A toothed piece is wanted that grips the end of an open drive belt from its tooth side, without holes in the belt. Measure along the belt from its cut end, and down from the land between its teeth.

The belt is HTD 5M, 18 mm wide, with teeth about 2 mm high and steel cords; another part presses on its back. The holder has two walls 18.4 mm apart, with 2.5 mm cross holes at 5 and 25 mm along, 3.7 mm down. There is room for 31 mm along the belt and 7.9 mm down, where the beam passes beneath.

Pull is up to 310 N, mostly steady. Users change belts, so the teeth must go in and out by hand. 1,200 a year.

The teeth carry the pull, so the clamp has as many as fit: six, or 30 mm. Each takes about 52 N.

The tooth form is the same across the whole width. It is extruded as a toothed bar in 6063-T6, and 18 mm slices are sawn off, so no tooth has to be cut. A year's need is only about 22 m of bar plus the saw cuts.

The grooves are 2.2 mm deep for a tooth about 2 mm high, so the belt rests on its lands and the teeth do not bottom. Crest edges are rounded to 0.35 mm, which lets the belt drop in and spares its tooth roots.

At 6.7 mm thick the clamp stays 1.2 mm above the beam. Both cross pins lie under crests, with 2.45 mm of metal over the hole. Under a groove only 0.25 mm would be left.

The model, in OpenSCAD:

```openscad
// Belt clamp.

$fn = 96;

BELT_PITCH = 5;
BELT_W = 18;
BELT_GAP = 45;  // between the belt's two cut ends
// the grooves' depth and half width, and the radius of the crest edges
GROOVE_DEEP = 2.2;
GROOVE_R = 1.65;
TIP_R = 0.35;
CLAMP_TEETH = 6;
CLAMP_T = 6.7;
CLAMP_X = [for (k = [1, 5]) BELT_GAP / 2 + k * BELT_PITCH];  // cross pins under two of the clamp's crests
CLAMP_PIN_D = 2.5;
CLAMP_PIN_DOWN = 3.7;

eps = 0.01;

module groove() {
    hull()
        for (s = [-1, 1])
            translate([0, s * (GROOVE_DEEP - GROOVE_R)])
                circle(r = GROOVE_R);
}

// Toothed bar, HTD 5M; origin on the belt's land, midway between the belt's two ends, so this cut end is at x = 22.5.
module clamp_section() {
    length = CLAMP_TEETH * BELT_PITCH;
    difference() {
        // drawn too deep, so that only the crest edges stay rounded
        offset(r = TIP_R) offset(delta = -TIP_R)
            difference() {
                translate([BELT_GAP / 2, -CLAMP_T - 1])
                    square([length, CLAMP_T + 1]);
                for (k = [0 : CLAMP_TEETH - 1])
                    translate([BELT_GAP / 2 + (k + 0.5) * BELT_PITCH, 0])
                        groove();
            }
        translate([BELT_GAP / 2 - 1, -CLAMP_T - 2])
            square([length + 2, 2]);
    }
}

module clamp() {
    difference() {
        rotate([90, 0, 0])
            linear_extrude(height = BELT_W, center = true)
                clamp_section();
        for (x = CLAMP_X)
            translate([x, 0, -CLAMP_PIN_DOWN])
                rotate([90, 0, 0])
                    cylinder(d = CLAMP_PIN_D, h = BELT_W + 2 * eps, center = true);
    }
}

clamp();
```
